- 400 a year, for the turntable of a palletizing robot.
- Each carries one clamp for a 38 mm cable sleeve that runs round the outside of the turntable's bowl.
- Datum: midway between two M6 threads, 26 mm apart along the bowl's edge, in a flat cast pad that looks down under that edge. The threads are 10 deep.
- The sleeve crosses 116 mm outward of the datum, square to that direction, with its centre 23 mm above the pad's face.
- The clamp has a flat foot of 72 x 14 mm with two M4 screws 58 apart, square to the sleeve. The sleeve's centre lies 23 above that foot.
- Load: 200 N downward at the clamp, when a fitter leans on the sleeve.
- Indoors, dusty.

The clamp's foot has to lie level with the pad's face, so a flat strip screwed under the pad is enough, with the clamp on its upper side. It is laser-cut from S235 and painted, and needs no bend.

The load sets the thickness. At the screw line, 200 N x 116 mm bends a net width of 38 mm. In 6 mm plate that is about 100 MPa; in 4 mm it would be about 230, at the yield point.

Two 6.6 mm holes take the M6 screws. The clamp's M4 threads are cut straight into the plate, 87 and 145 mm out, so that no nuts are needed above or below. The strip tapers from 52 to 40 mm, since the bending falls toward the clamp. It ends 11 mm past the outer thread, and its corners are rounded.

The part in OpenSCAD (millimetres):

```openscad
// Rim tab. The origin is the datum; y points outward and z down, so z = 0 is the upper side, which lies against the pad.

$fn = 96;
eps = 0.01;

TAB_SPOTS = [[-13, 0], [13, 0]];
CLAMP_SPOTS = [[-29, 0], [29, 0]];
RIM_CLAMP = 116;

thick = 6;
hole = 6.6;
tap = 4;

// Right-hand corners of the outline: [x, y, radius]
inner = [26, -12, 10];
outer = [20, RIM_CLAMP + 40, 6];

module outline() {
    slope = (outer.x - inner.x) / (outer.y - inner.y);
    stretch = sqrt(1 + slope * slope);
    inner_x = inner.x + inner[2] * (slope - stretch);
    outer_x = outer.x - outer[2] * (slope + stretch);

    hull()
        for (side = [-1, 1]) {
            translate([side * inner_x, inner.y + inner[2]]) circle(r = inner[2]);
            translate([side * outer_x, outer.y - outer[2]]) circle(r = outer[2]);
        }
}

module drill(spot, diameter) {
    translate([spot.x, spot.y, -eps])
        cylinder(d = diameter, h = thick + 2 * eps);
}

difference() {
    linear_extrude(thick) outline();
    for (spot = TAB_SPOTS) drill(spot, hole);
    for (spot = CLAMP_SPOTS) drill([0, RIM_CLAMP + spot.x], tap);
}
```
